Our pedal needs a part to lift it by, or to drag it by with the boot that stands on the tread. It must fold flat forward.

Take the pedal's axle as datum, with y to the toe and z square to the tread. The part turns on the 6 mm axle, each side pressed with about 530 N against a spacer whose face is at x ±50. Two fixed 4 mm studs, 14 mm from the axle and 108 degrees below the toe direction, are there to stop it upright and after 90 degrees of fold.

The tread is 103 mm wide, with its top at z 45. Its rim lies at z 22 beside the axle, and its toe reaches y 147. Boots are up to 105 mm wide and 95 mm high at the instep. Overall width may be 145 mm.

The pull is 60 N at the far end, toward the heel. Number needed: 3,000 a year.

A strip bent into a U does the job with no welding. I cut it from 2 mm S355, bend it and powder coat it.

The ears must lie against the spacers at x ±50, but a 105 mm boot needs more room than that. Each leg therefore steps outward at z 14.5, below the tread's rim, and leaves 120 mm between the legs. The top stands at z 155, about 108 mm clear above the tread. Folded forward, the crossbar's inner face passes 153 mm ahead and clears the toe.

Each top corner is two 45 degree bends with a 6 mm inside radius, so that the legs clear the press-brake punch.

An arc slot in each ear, 4.5 mm wide, runs round the stud, and its ends are the two stops. A 60 N pull gives 60 × 155 / 14 = 664 N there. Over two ears that is 332 / (2 × 4) = 42 MPa of bearing pressure.

The part in OpenSCAD (millimetres):

```openscad
/* Hoop. */

$fn = 180;

HOOP_T = 2;
CLEAR = [[2, 2.2], [3, 3.4], [4, 4.5], [6, 6.5]];  // through holes, by thread
AXLE_D = 6;
EAR_X = 50;
HOOP_HALF = 62;
HOOP_H = 155;
STEP_Z = 14.5;
HOOP_CORNER = 6.5;  // each corner is two bends of 45 degrees, so that the legs clear the punch
HOOP_R = 6;
HOOP_BEND_Z = HOOP_H - 10;
HOOP_SIDE = [
    [-7, 9, 5], [-13.5, 5.5, 2.5], [-12, -21.5, 10], [24, -21.5, 19], [18.5, 12], [18.5, 19], [14.5, 44, 40], [26, 73, 55],
    [16.5, HOOP_BEND_Z], [16.5, HOOP_H + 1], [-3, HOOP_H + 1], [-3, HOOP_BEND_Z], [6, 76, 45], [-10.5, 41, 45], [-7, 19]
];
ROD_D = 4;
ROD_R = 14;
ROD_ANGLE = -108;
FOLD = 90;

function xy(corner) = [corner[0], corner[1]];
function unit(v) = v / norm(v);

// The point at a radius and an angle in degrees.
function polar(radius, angle) = radius * [cos(angle), sin(angle)];

// Points along an arc, both ends included.
function arc(centre, radius, start, end) =
    let (steps = ceil($fn * abs(end - start) / 360))
    [for (i = [0:steps]) centre + polar(radius, start + (end - start) * i / steps)];

// The arc that rounds corner p between its neighbours.
function rounded(p, before, after, radius) =
    let (
        u = unit(before - p),
        v = unit(after - p),
        half = acos(u * v) / 2,
        centre = p + unit(u + v) * radius / sin(half),
        spoke = p + u * radius / tan(half) - centre,
        start = atan2(spoke[1], spoke[0]),
        turn = sign(cross(v, u)) * (180 - 2 * half)
    )
    arc(centre, radius, start, start + turn);

// Corners on the +x side, followed by their mirror images.
function both_sides(corners) = concat(
    corners,
    [for (i = [len(corners) - 1:-1:0])
        [for (j = [0:len(corners[i]) - 1]) j == 0 ? -corners[i][j] : corners[i][j]]]
);

// A shape from corners [x, y], or [x, y, radius] where they are rounded.
module outline(corners) {
    n = len(corners);
    polygon([
        for (i = [0:n - 1])
            let (
                corner = corners[i],
                p = xy(corner),
                before = xy(corners[(i + n - 1) % n]),
                after = xy(corners[(i + 1) % n])
            )
            each (len(corner) == 3 ? rounded(p, before, after, corner[2]) : [p])
    ]);
}

// Section of bent sheet. The corners run along one face with the metal on their left; a third number is an inside radius.
module folded(corners, t) {
    n = len(corners);
    lefts = [
        for (i = [0:n - 2])
            let (d = unit(xy(corners[i + 1]) - xy(corners[i])))
            [-d[1], d[0]]
    ];
    near = [
        for (i = [0:n - 1])
            let (c = corners[i], turn = cross(lefts[max(i - 1, 0)], lefts[min(i, n - 2)]))
            len(c) == 3 ? [c[0], c[1], c[2] + (turn > 0 ? t : 0)] : c
    ];
    far = [
        for (i = [n - 1:-1:0])
            let (
                c = corners[i],
                a = lefts[max(i - 1, 0)],
                b = lefts[min(i, n - 2)],
                other = xy(c) + (a + b) * t / (1 + a * b)
            )
            len(c) == 3 ? [other[0], other[1], c[2] + (cross(a, b) < 0 ? t : 0)] : other
    ];
    outline(concat(near, far));
}

module section() {
    folded(both_sides([
        [EAR_X + HOOP_T, -30], [EAR_X + HOOP_T, STEP_Z, HOOP_T], [HOOP_HALF, STEP_Z, HOOP_T],
        [HOOP_HALF, HOOP_H - HOOP_CORNER, HOOP_R], [HOOP_HALF - HOOP_CORNER, HOOP_H, HOOP_R]
    ]), HOOP_T);
}

// Extrudes a side view, drawn in y and z, across the whole width.
module across() {
    rotate([90, 0, 90])
        linear_extrude(height = 2 * (HOOP_HALF + 1), center = true)
            children();
}

module rod_slot() {
    start = ROD_ANGLE + 1;
    end = ROD_ANGLE + FOLD - 1;
    r = lookup(ROD_D, CLEAR) / 2;
    polygon(concat(
        arc([0, 0], ROD_R + r, start, end),
        arc(polar(ROD_R, end), r, end, end + 180),
        arc([0, 0], ROD_R - r, end, start),
        arc(polar(ROD_R, start), r, start + 180, start + 360)
    ));
}

module hoop() {
    difference() {
        intersection() {
            rotate([90, 0, 0])
                linear_extrude(height = 60, center = true)
                    section();
            across() outline(HOOP_SIDE);
        }
        across() circle(d = lookup(AXLE_D, CLEAR));
        across() rod_slot();
    }
}

hoop();
```
